A toy robot has a glowing "gem" in its chest, lit by lamps on a board inside. Design the gem; 100,000 are needed a year.
- It fills an opening in the chest shell, symmetric about the middle, about 60.8 mm wide at its widest and from 114.5 to 139.1 mm above the floor. The opening widens inward by 1°.
- The shell is 1.6 mm thick and domed, with panels raised 0.8 mm beside the opening.
- Inside, a shelf runs across the shell from height 141.1 mm.
- It should glitter like cut stone, with one large stone in the middle, and hide the board.
- Children from three up must not be able to push or pull it out to the front.

The gem must pass light, hide a board and survive knocks, so it is tinted polycarbonate, injection moulded. It goes in from behind. A flange that reaches about 1.5 mm past the opening's edge and is about 1.3 mm thick is bonded to the inside of the shell, with 0.03 mm left for the adhesive. Pulling from the front only presses the flange against the wall. The flange stops at height 140.2 mm, clear of the shelf, and at 23 mm each side of the middle.

In the opening the lens has 0.1 mm of play a side. Its rim is about 1.6 mm wide and stands 0.9 mm above the raised panels, so it frames the facets.

The glitter comes from a field of pyramids, 4.4 mm square and 1 mm high, that follows the chest's curve. One 8.2 mm facet sits in the middle. Under the pyramids the lens is about 1.4 mm thick. The facets all face forward, so the mould opens straight.

The part in build123d (millimetres):

```python
"""Chest lens. X is measured from the middle, Y is the height above the floor, and Z points forward from the seam between the torso's front and back shells."""

import math
from functools import cache
from build123d import *

def rect(x0, x1, y0, y1, *radius):
    return [(x, y, *radius) for x, y in ((x0, y0), (x1, y0), (x1, y1), (x0, y1))]


WALL = 1.6
SKIN_DRAFT = 2  # degrees, where a skin leaves its parting line
RELIEF = 0.8
NECK_SHELF = 141  # underside of the torso's shelf
FACET, FACET_RISE = 4.4, 1
TORSO_HALF = [(0, 158), (18, 156), (29, 149.3), (32.5, 143), (37.6, 127), (38.6, 113, 0.86), (40.8, 96, 0.92), (39.5, 83, 0.92), (28.7, 71.9, 0.86), (16.8, 65.6), (0, 62.7)]
TORSO_CENTRE, TORSO_FULL = (0, 110), 0.8
TORSO_DEPTH = 29.3  # each way from the seam
CHEST_LENS_HALF = [(0, 128.8, 20), (7.9, 130.3, 1.8), (10, 136.6, 2), (20.5, 139.7, 7), (26.5, 135.5, 9), (30.6, 127, 2.5), (26.5, 118.3, 9), (22, 115.2, 5), (0, 114.6, 60)]
LENS_RIM, LENS_FOOT = 1.6, 19.8


def tan(degrees):
    return math.tan(math.radians(degrees))


def flip(points):
    """The outline on the other side of the Y axis."""
    return [(-p[0], *p[1:]) for p in reversed(points)]


def both(half):
    """The whole of a symmetric outline."""
    return half + [p for p in flip(half) if p[0]]


def around(points):
    """Each point of a closed outline with its two neighbours."""
    return zip(points[-1:] + points[:-1], points, points[1:] + points[:1])


def outward(points):
    """Gives the outward normal to a direction along the outline."""
    turn = math.copysign(1, sum(b[0] * c[1] - b[1] * c[0] for _, b, c in around(points)))
    return lambda way: Vector(way.Y, -way.X) * turn


def outline_edges(points, z=0.0, grow=0.0):
    """The lines and arcs of an outline at height z, moved outward by grow."""
    normal, ends, edges = outward(points), [], []
    for (a, b, c), point in zip(around([Vector(p[0], p[1], z) for p in points]), points):
        u, v = (b - a).normalized(), (c - b).normalized()
        mitre = (normal(u) + normal(v)) / (1 + u.dot(v))
        corner, convex = b + mitre * grow, math.copysign(1, normal(v).dot(u))
        radius = max(point[2] + grow * convex, 0.1) if len(point) > 2 else 0
        run = radius * tan(u.get_angle(v) / 2)
        ends.append((corner - u * run, corner - (mitre - mitre.normalized()) * radius * convex, corner + v * run))
    for _, here, following in around(ends):
        if (here[2] - here[0]).length > 1e-6:
            edges.append(Edge.make_three_point_arc(*here))
        edges.append(Edge.make_line(here[2], following[0]))
    return edges


def outline(points, z=0.0, grow=0.0):
    return Wire(outline_edges(points, z, grow))


def slab(points, z0, z1, draft=0.0, grow=0.0):
    """An outline drawn from z0 to z1; it widens on the way by the draft angle."""
    if not draft:
        return Solid.extrude(Face(outline(points, z0, grow)), (0, 0, z1 - z0))
    return Solid.make_loft([outline(points, z0, grow), outline(points, z1, grow + abs(z1 - z0) * tan(draft))], ruled=True)


def sewn(nets, rims):
    """The solid inside cubic patches (nets of 4 x 4 points), closed by flat faces (rims: lists of Bezier spans)."""
    span = lambda points: Edge.make_bezier(*points) if len(points) > 2 else Edge.make_line(*points)
    return Solid(Shell([Face.make_bezier_surface(net) for net in nets] + [Face(Wire([span(s) for s in rim])) for rim in rims]))


def dome(points, centre, height, full, flat=0.1, grow=0.0, closed=False):
    """A smooth skin that rises from a curve through the points to a crown over centre.

    full: 0.55 gives an ellipse in section, 0.9 a rounded box; a third number at a point sets it there.
    flat: the share of the outline that stays flat on top. closed: with its mirror image below Z = 0.
    """
    spots, middle, normal = [Vector(p[0], p[1]) for p in points], Vector(*centre), outward(points)
    ways = [((b - a).normalized() * (c - b).length + (c - b).normalized() * (b - a).length).normalized() for a, b, c in around(spots)]
    knots = [(s + normal(way) * grow, way, p[2] if len(p) > 2 else full) for s, way, p in zip(spots, ways, points)]
    top = Vector(0, 0, height + grow)
    lean = tan(SKIN_DRAFT) * height / min((s - middle).length for s in spots)

    def meridian(spot, k):
        return [middle + (spot - middle) * f + top * h for f, h in ((1, 0), (1 - lean * k, k), (flat + (1 - flat) * k, 1), (flat, 1))]

    nets = []
    for _, (a, u, j), (b, v, k) in around(knots):
        third = (b - a).length / 3
        nets.append([meridian(a, j), meridian(a + u * third, j), meridian(b - v * third, k), meridian(b, k)])
    under = [[[Vector(p.X, p.Y, -p.Z) for p in line] for line in net] for net in nets] if closed else []
    rim = lambda patches, i: [[line[i] for line in net] for net in patches]
    return sewn(nets + under, [rim(nets, 3), rim(under, 3) if closed else rim(nets, 0)])


def one(shapes):
    """The solids of a boolean's result, as one shape."""
    solids = [s for shape in (shapes if isinstance(shapes, list) else [shapes]) for s in shape.solids()]
    return solids[0] if len(solids) == 1 else Compound(solids)


def common(shape, *tools):
    """What of the shape lies in any of the tools."""
    return one(shape.intersect(tools[0] if len(tools) == 1 else one(tools[0].fuse(*tools[1:]))))


def height_of(skin, x, y):
    return max((point.Z for point, _ in skin.find_intersection_points(Axis((x, y, 0), (0, 0, 1)))), default=0)


def facets(centre, columns, rows, height, size=FACET, rise=FACET_RISE):
    """A block whose top is a field of small pyramids on the surface height(x, y)."""
    spot = lambda i, j: (centre[0] + (i - columns / 2) * size, centre[1] + (j - rows / 2) * size)
    top = {(i, j): Vector(*spot(i, j), height(*spot(i, j))) for i in range(columns + 1) for j in range(rows + 1)}
    faces = []
    for i in range(columns):
        for j in range(rows):
            corners = [top[i, j], top[i + 1, j], top[i + 1, j + 1], top[i, j + 1]]
            apex = sum(corners, Vector()) / 4 + Vector(0, 0, rise)
            faces += [[a, b, apex] for _, a, b in around(corners)]
    floor = lambda p: Vector(p.X, p.Y, 0)
    sides = [[top[i, j] for i in range(columns + 1)] for j in (0, rows)] + [[top[i, j] for j in range(rows + 1)] for i in (0, columns)]
    faces += [side + [floor(side[-1]), floor(side[0])] for side in sides]
    faces.append([floor(top[corner]) for corner in ((0, 0), (columns, 0), (columns, rows), (0, rows))])
    return Solid(Shell([Face(Wire.make_polygon(face)) for face in faces]))


@cache
def torso_skin(grow=0.0):
    return dome(both(TORSO_HALF), TORSO_CENTRE, TORSO_DEPTH, TORSO_FULL, grow=grow)


shape, skin = both(CHEST_LENS_HALF), torso_skin
cut_glass = facets((0, 126.5), 14, 6, lambda x, y: height_of(skin(), x, y) + 0.5)
jewel = facets((0, 126.5 - FACET), 1, 1, lambda x, y: height_of(skin(), x, y) + 1, 2 * FACET - 0.6, 1.3)
with BuildPart() as lens:
    add(common(skin(RELIEF + 0.9), slab(shape, 35, 10, 1, -0.12)))
    add(slab(shape, 5, 40, grow=-LENS_RIM), mode=Mode.SUBTRACT)
    add(common(skin(-WALL - 0.03), one(common(slab(shape, 10, 35, grow=1.6), slab(rect(-23, 23, 100, NECK_SHELF - 0.8), 5, 40)).cut(slab(shape, 5, 40, grow=-0.8)))))  # bonded flange
    add([skin(-WALL - 1.3), slab(rect(-40, 40, 100, 150), 0, LENS_FOOT)], mode=Mode.SUBTRACT)
    add(one(common(cut_glass, slab(shape, 10, 35, grow=0.3 - LENS_RIM)).cut(skin(-0.9))))
    add(one(jewel.cut(skin(0.2))))  # the large facet in the middle

result = lens.part
```
